Beginners fly into walls. Each corner of this 137 g quadcopter needs a guard that meets a flat wall before the blades do, over the outward quarter of the rotor. At 1.5 m/s the whole 0.15 J can land on one guard, and owners replace it with a screwdriver.

Measure from the rotor axis, x outward along the arm, and up from the seat. The blades reach 67.4 mm in radius. Their lowest edge is 15 mm above the seat near the hub and 20 mm at the tips.

The seat is a step round the pod's tip, outside a raised wall of 9.15 mm radius that clears each hole's centre by 1.95 mm. It has two holes, 2.0 mm across and 3.1 deep, at x 3, y ±8.9, and a 1.1 mm pilot for a 1.4 x 6 mm screw at x 13.5. Stay within 95 mm of the axis. Every gram shortens the flight. We build 1,200,000 a year.

The guard should bend and spring back, so it is moulded in polypropylene. A full ring would weigh more and guard sides that no flat wall reaches, so the rim covers 44° each way from the arm and ends in inward hooks that don't snag.

The rim's middle is 76.2 mm from the axis, which leaves 7.6 mm between it and the blade tips, and 5 mm at the hooks. It is 2.3 mm wide and 4.4 mm high, falling to 3.0 mm at its ends. Three spokes run low under the blades and climb only beyond about 58 mm. They are deepest at their roots, 4.2 mm for the middle one and 3.4 mm for the others, where bending is greatest.

Part of a ring lies in the pod's step. Two 1.85 mm pegs take the twist and one screw holds it all. The mould parts along a dish through the spokes and rim, so it needs no slides. Whether it absorbs 0.15 J before the blades touch must be tested.

The part in CadQuery (millimetres):

```python
"""Guard. The rotor axis is at x = y = 0. Heights are above the floor on which the craft stands, so the seat is at 85.
ROTOR_R and TIP_BOSS are measured from the middle of the craft."""

import math
import cadquery as cq

PIN_DRAFT = 0.75  # of the screw's boss and its counterbore
LEAD = 0.3  # chamfer that leads a peg into its hole
ROTOR_R = 116.0
CLEAR = 1.6
COUNTERBORE = 3.1
BOSS_D = 5.0
TIP_BOSS = (129.5, 0)
GUARD_SEAT, GUARD_RING_R, GUARD_RING_W, GUARD_RING_H, GUARD_TOP = 85.0, 10.3, 2.0, 3.0, 89.4
GUARD_PEG, GUARD_PEG_D, GUARD_PEG_L, GUARD_POST_D = (3.0, 8.9), 2.0, 2.8, 3.6
GUARD_R, GUARD_Z, GUARD_ARC, GUARD_SPOKE_ANGLE = 76.2, 98.5, 44, 36
SPOKE_LINE = [(9.4, 87.2), (20, 87.2), (35, 87.3), (50, 87.6), (58, 88.8), (66, 93), (74.3, 98.2), (GUARD_R, GUARD_Z)]
GUARD_SCREW_SEAT = 87.0


def tan(degrees):
    return math.tan(math.radians(degrees))


def polar(r, degrees):
    return r * math.cos(math.radians(degrees)), r * math.sin(math.radians(degrees))


def pin(x, y, d, tip, root, draft=PIN_DRAFT):
    """A boss, or the core pin of a hole: d across at the height tip, widening to the height root."""
    start, direction = cq.Vector(x, y, tip), cq.Vector(0, 0, root - tip)
    length = abs(root - tip)
    if draft:
        return cq.Solid.makeCone(d / 2, d / 2 + length * tan(draft), length, start, direction)
    return cq.Solid.makeCylinder(d / 2, length, start, direction)


def peg(x, y, d, tip, root, draft=PIN_DRAFT):
    """A pin with a lead-in at its tip."""
    return cq.Workplane(obj=pin(x, y, d, tip, root, draft)).faces("<Z").edges().chamfer(LEAD).val()


def both_sides(shapes, plane="XZ"):
    return [*shapes, *(shape.mirror(plane) for shape in shapes)]


def spoke_line():
    points = [cq.Vector(r, 0, z) for r, z in SPOKE_LINE[:-1]]
    edge = cq.Edge.makeSpline(points, tangents=[cq.Vector(1, 0, 0), cq.Vector(1, 0, 0.62)])
    return edge.positions([k / 200 for k in range(201)])


def oval(centre, along, width, height):
    """An upright oval across the direction along, which starts at its top."""
    return cq.Wire.makeEllipse(height / 2, width / 2, cq.Vector(centre), cq.Vector(along), cq.Vector(0, 0, 1))


def spoke(start, angle, root_height):
    """From start, in the screw's boss or a peg's post, to the rim at that angle."""
    start, end = cq.Vector(*start, 0), cq.Vector(*polar(GUARD_R, angle), 0)
    line = spoke_line()
    ovals = []
    for k in range(17):
        place = start + (end - start) * (k / 16)
        z = min(line, key=lambda p: abs(p.x - place.Length)).z if k < 16 else GUARD_Z
        height = 2.7 + (root_height - 2.7) * max(1 - k / 11, 0) ** 1.3
        ovals.append(oval((place.x, place.y, z), end - start, 2.3 - 0.4 * k / 16, height))
    return cq.Solid.makeLoft(ovals)


def guard_rim():
    sweep_angles = [GUARD_ARC * k / 8 for k in range(-8, 9)]
    height = lambda angle: 3.0 + 1.4 * math.cos(math.radians(90 * angle / GUARD_ARC))
    return cq.Solid.makeLoft(
        [oval((*polar(GUARD_R, a), GUARD_Z), (*polar(1, a + 90), 0), 2.3, height(a)) for a in sweep_angles]
    )


def guard_hook():
    """The rim's end curls inward."""
    curl = 2.0
    end = oval((GUARD_R, 0, GUARD_Z), (0, 1, 0), 2.3, 3.0)
    hook = cq.Solid.revolve(end, [], 125, cq.Vector(GUARD_R - curl, 0, 0), cq.Vector(GUARD_R - curl, 0, 1))
    return hook.rotate(cq.Vector(0, 0, 0), cq.Vector(0, 0, 1), GUARD_ARC)


def make_guard():
    tip = TIP_BOSS[0] - ROTOR_R
    middle = SPOKE_LINE[0][1]
    ring = (
        cq.Workplane("XY", origin=(0, 0, GUARD_SEAT))
        .circle(GUARD_RING_R + GUARD_RING_W / 2)
        .circle(GUARD_RING_R - GUARD_RING_W / 2)
        .extrude(GUARD_RING_H)
        .intersect(
            cq.Workplane("XY", origin=(GUARD_PEG[0], 0, GUARD_SEAT))
            .box(40, 40, GUARD_RING_H, centered=(False, True, False))
        )
        .faces(">Z").edges("%CIRCLE").fillet(0.6)
    )
    post = (
        cq.Workplane(obj=pin(*GUARD_PEG, GUARD_POST_D, GUARD_SEAT, GUARD_TOP + 0.3, 0))
        .faces(">Z").edges().fillet(1.2)
    )
    bosses = [
        *both_sides([post.val()]),
        pin(tip, 0, BOSS_D, GUARD_TOP, middle),
        pin(tip, 0, BOSS_D, GUARD_SEAT, middle),
    ]
    spokes = [spoke((tip + 1.8, 0), 0, 4.2), *both_sides([spoke(GUARD_PEG, GUARD_SPOKE_ANGLE, 3.4)])]
    hooks = both_sides([guard_hook()])
    pegs = both_sides([peg(*GUARD_PEG, GUARD_PEG_D - 0.15, GUARD_SEAT - GUARD_PEG_L, GUARD_SEAT, 0)])
    return (
        ring
        .union(cq.Workplane().newObject(bosses))
        .union(cq.Workplane().newObject(spokes))
        .union(cq.Workplane(obj=guard_rim()))
        .union(cq.Workplane().newObject(hooks))
        .union(cq.Workplane().newObject(pegs))
        .cut(cq.Workplane(obj=pin(tip, 0, COUNTERBORE - 0.2, GUARD_SCREW_SEAT, GUARD_TOP + 1)))
        .cut(cq.Workplane(obj=pin(tip, 0, CLEAR, GUARD_SEAT, GUARD_TOP, 0)))
    )


result = make_guard()
```
